Along each side of a robot ride's aluminium floor frame runs one of these, 800 a year in all. Counted from the rearmost cross member, 40 mm square cross members butt against it at 0, 200 and 640 mm, a brace stands on it at 125 mm, and a post that carries the screen stands on it at 640 mm and pulls up or down with 260 N. A 4.5 kg computer with two M8 threads 120 mm apart hangs under the left one, centred at 320 mm, the ride is shaken at up to 2.5 g, and weight is precious.

Little force comes in here, so the lightest tube that still welds well will do: 40 × 40 × 2 mm in 6061-T6, 0.53 kg. It is sawn to 680 mm, so its ends lie flush with the outer faces of the first and last cross members.

In the worst case the front end hangs free from the cross member at 200 mm. The post then makes 260 N × 0.44 m = 114 N m and the computer 13 more. On 3.4 cm³ that is 38 MPa, against the 96 or so that the alloy keeps beside welds.

Screws through a hollow tube would squeeze its 2 mm walls together. The two holes for the computer are therefore reamed to 12 mm through both walls, for steel sleeves that take the screws' force. Both sides get the holes, so one piece serves left and right.

CAD program (build123d, mm):

```python
"""Side tube. x runs back from its front end, so the middle of the rearmost cross member lies at x = 660; z is up."""

import math
from typing import NamedTuple
from build123d import *

PITCH = {3: 0.5, 4: 0.7, 5: 0.8, 6: 1, 8: 1.25, 10: 1.5, 12: 1.75, 16: 2, 20: 2.5, 24: 3}
POINT, JIG_POINT = math.tan(math.radians(20)), math.tan(math.radians(31))  # the cone of a carbide drill and of a large twist drill, per radius
TUBE = 40
TUBE_CORNER = 5
TUBE_WALL = 2
FRAME_REAR = 260
FRAME_FRONT = 900
CRUSH_D = 12


class Holes(NamedTuple):
    """Holes that go in against the plane's normal. kind: drill, notch, flat, ream, bore or tap; depth is the full diameter's, or the thread's."""
    plane: Plane
    spots: list
    d: float
    depth: float
    kind: str = "drill"
    pitch: float = 0
    drilled: float = 0  # a tapped hole's drilled depth, where it goes on
    reach: float = 0  # how high other metal stands beside it
    above: float = 0  # cast skin over the plane

    @property
    def lead(self):
        return self.pitch or PITCH[self.d]

    @property
    def core_d(self):
        return round(self.d - self.lead, 1)

    @property
    def core_depth(self):
        return self.drilled or self.depth + 3 * self.lead


def facing(way, x=0, y=0, z=0):
    """The plane through a point that looks along an axis, such as "-y"."""
    normal = [(way[1] == axis) * (1 if way[0] == "+" else -1) for axis in "xyz"]
    return Plane((x, y, z), x_dir=(0, 1, 0) if way[1] == "x" else (1, 0, 0), z_dir=normal)


def outline(corners):
    """A face from corners (u, v), each with its radius if it is round."""
    with BuildSketch() as sketch:
        add(Face(Wire.make_polygon([corner[:2] for corner in corners])))
        for corner in corners:
            if len(corner) > 2:
                fillet(sketch.vertices().sort_by_distance((*corner[:2], 0))[0], corner[2])
    return sketch.face()


def figure(size, grow=0):
    """A circle, or a rectangle (width, height, corner radius)."""
    with BuildSketch() as sketch:
        if not isinstance(size, tuple):
            Circle(size / 2 + grow)
        elif size[1] == 2 * size[2]:
            SlotOverall(size[0] + 2 * grow, size[1] + 2 * grow)
        else:
            RectangleRounded(size[0] + 2 * grow, size[1] + 2 * grow, size[2] + grow)
    return sketch.face()


def prism(shape, low, high, plane=Plane.XY, mode=Mode.ADD):
    """Extrudes a face, or a figure's size, between two heights over the plane."""
    face = shape if isinstance(shape, Face) else figure(shape)
    return extrude(plane.offset(low) * face, amount=high - low, dir=plane.z_dir, mode=mode)


def turned(profile, plane=Plane.XY, mode=Mode.ADD, arc=360):
    """Revolves corners (r, z) about the plane's normal."""
    return revolve(plane * (Plane.XZ * outline(profile)), Axis(plane.origin, plane.z_dir), arc, mode=mode)


def machine(*features):
    """Cuts seats and holes from the part that is being built."""
    cuts = []
    for f in features:
        if isinstance(f, Holes):
            r = f.d / 2
            profile = [(0, f.above + 1), (r, f.above + 1), (r, -f.depth)]
            if f.kind == "tap":
                profile += [(f.core_d / 2, -f.depth), (f.core_d / 2, -f.core_depth)]
            elif f.kind == "ream":
                profile += [(r - 0.15, -f.depth), (r - 0.15, -f.depth - (1 if f.d <= 25 else 0.5))]
            profile.append((0, profile[-1][1] - (f.kind not in ("flat", "bore")) * profile[-1][0] * (POINT if f.d <= 25 and f.kind != "notch" else JIG_POINT)))
            hole = turned(profile, mode=Mode.PRIVATE)
            cuts += [f.plane * Pos(*spot) * hole for spot in f.spots]
        elif isinstance(f.size, tuple):
            cuts.append(prism(f.size, -f.depth, f.above + 1, f.plane, Mode.PRIVATE))
        else:
            r, top = f.size / 2, f.above + 1
            mouth = [(r, -f.lead), (r + f.lead, 0), (r + f.lead, top)] if f.lead else [(r, top)]
            cuts.append(turned([(f.island / 2, top), (f.island / 2, -f.depth), (r, -f.depth), *mouth], f.plane, Mode.PRIVATE))
    if cuts:
        add(cuts, mode=Mode.SUBTRACT)


class Strut(NamedTuple):
    """A square tube along x between two saw cuts; a cut is the slopes of its plane across y and z."""
    side: float
    length: float
    start: tuple = (0, 0)
    end: tuple = (0, 0)
    place: Location = Location()
    wall: float = TUBE_WALL


SIDE_TUBE = Strut(TUBE, FRAME_FRONT - FRAME_REAR + TUBE)
COMPUTER_BOLTS = [(-60, 0), (60, 0)]
SIDE_JIG = [Holes(facing("+z", SIDE_TUBE.length / 2, 0, TUBE / 2), COMPUTER_BOLTS, CRUSH_D, TUBE + 2, "ream")]
tube = SIDE_TUBE
holes = SIDE_JIG

with BuildPart() as part:
    with BuildSketch(Plane.YZ.offset(-50)):
        RectangleRounded(tube.side, tube.side, TUBE_CORNER)
        RectangleRounded(tube.side - 2 * tube.wall, tube.side - 2 * tube.wall, TUBE_CORNER - tube.wall, mode=Mode.SUBTRACT)
    extrude(amount=tube.length + 100)
    for x, (across, up), keep in ((0, tube.start, Keep.TOP), (tube.length, tube.end, Keep.BOTTOM)):
        split(bisect_by=Plane((x, 0, 0), z_dir=(1, -across, -up)), keep=keep)
    machine(*holes)

result = part.part
```
